This part carries a stirrer motor, and above it a hot plate on which a glass cell stands. Heights are from the floor plate's top; x and y are from the cell's axis.

- The motor hangs on the axis, shaft up: body 42 mm across and 36 mm long, 16 mm pilot, three M3 threads on a 14 mm radius.
- Three posts with M4 threads carry the hot plate. Their feet stand at height 55, at (−30, 0), (28, 23) and (28, −23).
- Two wired connectors hang from the hot plate to height 52, at (34, ±6), each 5 mm thick.
- Four M4 screws come up through the floor at (±12, ±44).
- Load: 100 N downward, from the cell and a squeezed gasket. Sagging by more than 0.3 mm would spoil the gasket's seal.
- Room: a radius of 59 mm about the axis.
- Warm, dry air; 150 needed a year.

The load is small but height matters, so I fold one hat-shaped bracket from 2 mm galvanised steel. One top face locates both motor and posts, which keeps the magnets concentric with the hot plate.

The top is 72 × 68 mm at height 55. Treating 100 N as a central load on the 68 mm span gives 1700 Nmm. Across the holes 38.8 mm of sheet remains, so the stress is 66 MPa, well below the steel's usual yield, and the sag about 0.12 mm.

The legs narrow from 72 to 44 mm, so the corners of the outward feet reach a radius of 56.5 mm and clear the 59 mm wall. A 9 × 22 mm notch in one edge lets the connectors hang through. The pilot hole is 16.3 mm, and four 5.4 mm holes in the feet take M4 clinch nuts, since 2 mm of sheet is too little thread.

The model, in build123d:

```python
"""Motor bracket. The floor plate's top, from which the brief measures heights, is at z = 35 here; x and y are from the cell's axis."""

import math
from build123d import *

CLEAR = {3: 3.4, 4: 4.5, 5: 5.5}  # clearance holes, ISO 273
CLINCH_HOLE = {4: 5.4, 5: 6.4}
BODY_Z = 32
FLOOR_T = 3
PLATE_Z = 130
CUP_FLOOR = 10
POSTS, POST_L = [(-30, 0), (28, 23), (28, -23)], 30
BRACKET_T, BRACKET_BEND, BRACKET_L, BRACKET_W, BRACKET_FOOT_L, BRACKET_SPAN = 2, 2, 72, 68, 44, 104
BRACKET_SCREWS, BRACKET_TAPER, BRACKET_NOTCH = (24, 88), 12, (9, 22)  # the hot plate's two connectors hang through the notch
MOTOR_PILOT = 16
MOTOR_SCREW_R = 14
FLOOR_TOP = BODY_Z + FLOOR_T
CUP_CEILING = PLATE_Z - CUP_FLOOR
BRACKET_TOP = CUP_CEILING - POST_L


def polar(r, angle):
    return r * math.cos(math.radians(angle)), r * math.sin(math.radians(angle))


def ring(r, count, first=0):
    return [polar(r, first + k * 360 / count) for k in range(count)]


def corners(w, h, x=0, y=0):
    return [(x + i * w / 2, y + j * h / 2) for i in (-1, 1) for j in (-1, 1)]


def outline(points, plane=Plane.XZ):
    """A closed sketch; a third number rounds that corner or, if negative, chamfers it."""
    with BuildSketch(plane) as shape:
        Polygon(*[p[:2] for p in points], align=None)
        for a, b, size in (p for p in points if len(p) == 3):
            corner = shape.vertices().sort_by_distance((a, b, 0))[0]
            if size > 0:
                fillet(corner, size)
            else:
                chamfer(corner, -size)
    return shape.sketch


MOTOR_SCREWS = ring(MOTOR_SCREW_R, 3)
BRACKET_HOLES = [(MOTOR_PILOT + 0.3, [(0, 0)]), (CLEAR[3], MOTOR_SCREWS), (CLEAR[4], POSTS)]

t, r, w, span = BRACKET_T, BRACKET_BEND, BRACKET_W / 2, BRACKET_SPAN / 2
half = [(w, BRACKET_TOP, r + t), (w, FLOOR_TOP + t, r), (span, FLOOR_TOP + t), (span, FLOOR_TOP), (w - t, FLOOR_TOP, r + t), (w - t, BRACKET_TOP - t, r)]
hat = half + [(-p[0], *p[1:]) for p in reversed(half)]
taper = [(BRACKET_L / 2, BRACKET_TOP), (BRACKET_L / 2, BRACKET_TOP - BRACKET_TAPER), (BRACKET_FOOT_L / 2, FLOOR_TOP + BRACKET_TAPER), (BRACKET_FOOT_L / 2, FLOOR_TOP)]
with BuildPart() as bracket:
    extrude(outline(hat, Plane.YZ), BRACKET_L / 2, both=True)
    extrude(outline(taper + [(-x, z) for x, z in reversed(taper)]), span, both=True, mode=Mode.INTERSECT)
    for size, places in BRACKET_HOLES:
        with Locations(*[(*p, BRACKET_TOP) for p in places]):
            Hole(size / 2, t)
    with Locations((BRACKET_L / 2, 0, BRACKET_TOP)):
        Box(*BRACKET_NOTCH, t, align=(Align.MAX, Align.CENTER, Align.MAX), mode=Mode.SUBTRACT)
    with Locations(*[(*p, FLOOR_TOP + t) for p in corners(*BRACKET_SCREWS)]):
        Hole(CLINCH_HOLE[4] / 2, t)

result = bracket.part
```
